Four of these raise the platform of a scanning stage together, each driven by a piezo stack lying flat. 800 a year, for −20 to 80 °C; grease is not allowed.

- Stack with end piece: 5 × 5 × 44 mm, growing 36 µm. The platform must rise at least 250 µm.
- An M3 cone-point screw at one end squeezes the stack with about 300 N. This raises the frame's height by 0.6 mm.
- Height when squeezed: 16.0 mm between the floor of a slot below, 6.05 mm wide, and the floor of a groove in the platform, 6.1 mm wide. The slot runs along the stack, the groove across it.
- One M2.5 screw enters from below and one from above, on the vertical centre line.
- A wall stands 3.5 mm from the stack's centre plane and must not be touched.
- Load per frame: 12.5 N down, 2.5 N up.
- Two strain gauges, 3.2 × 2.4 mm, one stretched and one compressed.

The stack must gain about seven times in height, so I use a flexure frame with nearly flat arms. Their hinges are offset by only 1.2 mm over 14.1 mm as cut. The squeeze brings the offset to 0.9 mm, an ideal ratio of 15.7. Thin hinges, 0.5 mm, keep the losses down; I expect about 8.3, or 299 µm, to be confirmed by measuring each frame.

At preload plus full stroke the hinges bend to roughly 196,000 × 0.5 × (0.45 / 14.1) / 8 = 390 MPa, with a higher peak at the roots. Aged 17-4PH takes that. The hinges are 4 mm long, enough for a gauge.

The frame is 6 mm thick, which fits the slot below and stays 0.5 mm off the wall. Its pads are 6 mm long, which fits the groove above. It is cut 15.4 mm high, and the squeeze brings it to 16.0.

The blank is drilled and tapped before ageing, its sides are ground to fit the slot, and the wire then cuts the profile in one section.

The part in CadQuery (millimetres):

```python
"""Lift frame, as cut and not yet squeezed. The origin is in its middle: X runs along the stack towards
the preload screw, Y is up, and Z runs through the thickness."""

import cadquery as cq

WELL = 7
GAP = 0.5  # round what moves
ROOT_R = 1
STOP = 0.5  # counts only with a negative bow, so not for this frame
STACK = 5
SHORT_STACK = 36
END_PIECE = 8
SEAT_W, SEAT_DEPTH, END_PLAY = 5.2, 1, 0.2  # seats in the end blocks centre the stack and keep the end piece from turning
PAD_SET = 0.3  # frames are drawn as cut, so the platform is drawn twice this below its working height
HINGE_L, HINGE_R, HINGE_AT, RIB, END_BLOCK = 4, 0.3, 3.8, 0.6, 6.5
LIFT_HINGE, LIFT_BOW = 0.5, 1.2  # 36 um become 300 in height; the four are sorted to 2 um of stroke, for under 30 urad of tilt
LIFT_T, LIFT_PAD = 6, 6
KEY_DEPTH = 0.5
TOP = 30
PLATFORM_T = 8
M25 = 2.5
M3 = 3
PLATFORM_Z = TOP - 2 * PAD_SET - PLATFORM_T
LIFT_REACH = (PLATFORM_Z - WELL) / 2 + KEY_DEPTH


def about_x(half):
    return [(x, -y, *r) for x, y, *r in reversed(half)] + half


def about_y(half):
    return half + [(-x, y, *r) for x, y, *r in reversed(half)]


def all_round(quarter):
    return about_y(about_x(quarter))


def seat_at(stack):
    return (stack + END_PIECE + END_PLAY) / 2


def pad_at(bow):
    """Inner face of a pad. With a negative bow the pads close on the stack and need more room; this frame's bow is positive."""
    return STACK / 2 + GAP + (PAD_SET + STOP / 2 if bow < 0 else 0)


def arm_ends(stack, pad, bow):
    """Where an amplifier's arm leaves the pad, and where it meets the end block."""
    return (pad / 2, HINGE_AT + max(-bow, 0)), (seat_at(stack) - SEAT_DEPTH, HINGE_AT + max(bow, 0))


def bridge(stack, pad, bow, hinge, reach):
    """Outline and window of an amplifier: two pads, two end blocks and four arms between leaf hinges.
    With a positive bow the stack drives the pads apart, with a negative one together"""
    (p, at_pad), (w, at_end) = arm_ends(stack, pad, bow)
    t, r, rib = hinge / 2, HINGE_R, hinge / 2 + RIB

    def arm(s):
        return [(w, at_end + s * t, r), (w - HINGE_L, at_end + s * t, r), (w - HINGE_L, at_end + s * rib, 0),
                (p + HINGE_L, at_pad + s * rib, 0), (p + HINGE_L, at_pad + s * t, r), (p, at_pad + s * t, r)]

    return (all_round([(w + END_BLOCK, at_end + rib, ROOT_R), (w, at_end + rib, 0), *arm(1), (p, reach, 0)]),
            all_round([(w + SEAT_DEPTH, SEAT_W / 2, 0), (w, SEAT_W / 2, 0), *arm(-1), (p, pad_at(bow), 0)]))


LIFT = SHORT_STACK, LIFT_PAD, LIFT_BOW, LIFT_HINGE, LIFT_REACH


def prism(corners, thickness):
    """A polygon with a radius at each corner, extruded about the XY plane."""
    body = (
        cq.Workplane("XY", origin=(0, 0, -thickness / 2))
        .polyline([(x, y) for x, y, _ in corners])
        .close()
        .extrude(thickness)
    )
    for radius in sorted({r for *_, r in corners if r > 0}):
        points = [cq.Vector(x, y, 0) for x, y, r in corners if r == radius]
        body = (
            body.edges("|Z")
            .filter(lambda e: any((e.Center() - p).Length < 1e-3 for p in points))
            .fillet(radius)
        )
    return body


def amplifier(sizes, thickness):
    outline, window = bridge(*sizes)
    screw = (  # for the preload screw
        cq.Workplane("YZ")
        .workplane(offset=seat_at(sizes[0]))
        .circle(M3 / 2)
        .extrude(END_BLOCK)
    )
    return prism(outline, thickness).cut(prism(window, thickness)).cut(screw)


body = amplifier(LIFT, LIFT_T)

result = body.cut(cq.Workplane("XZ").circle(M25 / 2).extrude(2 * LIFT_REACH, both=True))
```
